The motor that tilts the robot's wrist sits back in the forearm. This part carries its drive forward to a hypoid pinion.

Lengths run from the spur wheel's rear face. The wheel has a 10 mm bore and a 3 mm keyway, is 13 long, and is clamped by an M4 screw over a washer. A 10 x 19 x 5 ball bearing sits at 13 to 18. Lip seals run at 21 to 24 (for 12 mm) and 155 to 159 (for 10 mm).

The pinion offers a male hexagon, 5.96 across flats, pointed at 162 and full from 164 to 171, where its round shank begins. The wrist is pushed on blind. A neighbouring motor leaves a radius of 9 mm, 8.4 beside a screw head from 136, and only 6 from 141 on.

Peak: 2.2 N m; speed: 2,900 rpm. Build 1,500 yearly.

Torque hardly matters: 2.2 N m puts 11 MPa into a 10 mm shaft. Seats, seals and the coupling set the shape.

I start from 13 mm bright bar in 42CrMo4 and turn only the ends; the middle stays as drawn. The rear steps from 10 mm, for wheel and bearing, to a 12 mm seal track whose shoulder stops the bearing. At 137 mm the shaft drops to 10 mm, so it passes the motor's flange with 1 mm clear.

The front end has a broached hexagonal socket, 6 mm across flats and 9 deep. The shaft ends at 170.5 mm, just short of the pinion's shank, and holds 6.5 mm of full hexagon. The wall is 1.5 mm at the corners. The hexagon bears on its edges, so the socket is hardened, as are the seal tracks, which are then ground.

Blind assembly needs play: 0.04 mm here is about 1.3° of lost motion at the shaft.

It also brings the wrist's 10 mm lip seal over the shaft's front edge unseen. The corner of a 0.3 mm chamfer, as the rear end has, could nick the lip. So the front edge has a polished radius of 0.6 mm, which leaves 0.9 mm of wall at the corners of the socket's mouth.

The part in FreeCAD (millimetres):

```python
"""Drive shaft."""

import math
import FreeCAD as App
import Part
from FreeCAD import Vector

LEAD = 0.3
PITCH = 0.7
TAN_TIP = math.tan(math.radians(70))


def rectangle(x, y0, y1, z0, z1, radius):
    """A face across X, its ends along z fully rounded by radius."""
    y = (y0 + y1) / 2
    a, b = Vector(x, y0, z0 + radius), Vector(x, y1, z0 + radius)
    c, d = Vector(x, y1, z1 - radius), Vector(x, y0, z1 - radius)
    return Part.Face(Part.Wire([
        Part.Arc(a, Vector(x, y, z0), b).toShape(),
        Part.LineSegment(b, c).toShape(),
        Part.Arc(c, Vector(x, y, z1), d).toShape(),
        Part.LineSegment(d, a).toShape(),
    ]))


def revolved(corners):
    """An outline (radius, z) turned about z."""
    points = [Vector(r, 0, z) for r, z in corners]
    face = Part.Face(Part.makePolygon(points + points[:1]))
    return face.revolve(Vector(0, 0, 0), Vector(0, 0, 1), 360)


START, END = 0.5, 170.5
LID_SEAL = (12, 19, 3)
WHEEL_WASHER = 3  # it spans the wheel's bore, and clamps wheel and bearing against the shaft's shoulder
WHEEL_BOLT_D, WHEEL_BOLT_LENGTH = 4, 12
FRONT_RADIUS = 0.6  # polished: the wrist's lip seal is pushed on over it unseen
DRIVE_HEX, DRIVE_HEX_DEPTH = 6, 9

seal_radius = LID_SEAL[0] / 2
shaft = revolved([
    (0, START),
    (5, START),
    (5, 18),
    (seal_radius - LEAD, 18),
    (seal_radius, 18 + LEAD),
    (seal_radius, 27),
    (6.5, 27),
    (6.5, 137 - LEAD),
    (6.5 - LEAD, 137),
    (5, 137),
    (5, END),
    (0, END),
])
shaft = shaft.makeFillet(FRONT_RADIUS, [e for e in shaft.Edges if abs(e.CenterOfMass.z - END) < 1e-4])
shaft = shaft.makeChamfer(LEAD, [e for e in shaft.Edges if abs(e.CenterOfMass.z - START) < 1e-4])

# tapped hole for the wheel's bolt
thread_depth = math.ceil(WHEEL_BOLT_LENGTH - (WHEEL_WASHER + START) + 1.5 * PITCH)
thread_end = START + thread_depth
drill_end = thread_end + 2 * PITCH
drill_radius = (WHEEL_BOLT_D - PITCH) / 2
WHEEL_BOLT = revolved([
    (0, START),
    (WHEEL_BOLT_D / 2, START),
    (WHEEL_BOLT_D / 2, thread_end),
    (drill_radius, thread_end),
    (drill_radius, drill_end),
    (0, drill_end + drill_radius / TAN_TIP),
])

pilot_radius = (DRIVE_HEX + 0.2) / 2
pilot_end = END - DRIVE_HEX_DEPTH - 3
DRIVE_SHAFT_PILOT = revolved([
    (0, pilot_end - pilot_radius / TAN_TIP),
    (pilot_radius, pilot_end),
    (pilot_radius, END),
    (0, END),
])

# open toward +X, from the floor out past the shaft's surface
KEY_SEAT = rectangle(3.2, -1.5, 1.5, 2, 12, 1.5).extrude(Vector(3, 0, 0))

hex_radius = DRIVE_HEX / 2 / math.cos(math.radians(30))
hex_points = [
    Vector(hex_radius * math.cos(math.radians(60 * k)), hex_radius * math.sin(math.radians(60 * k)), END)
    for k in range(6)
]
hexagon = Part.Face(Part.makePolygon(hex_points + hex_points[:1])).extrude(Vector(0, 0, -DRIVE_HEX_DEPTH))

for cutter in (WHEEL_BOLT, DRIVE_SHAFT_PILOT, KEY_SEAT, hexagon):
    shaft = shaft.cut(cutter)

result = shaft.removeSplitter()
Part.show(result)
```
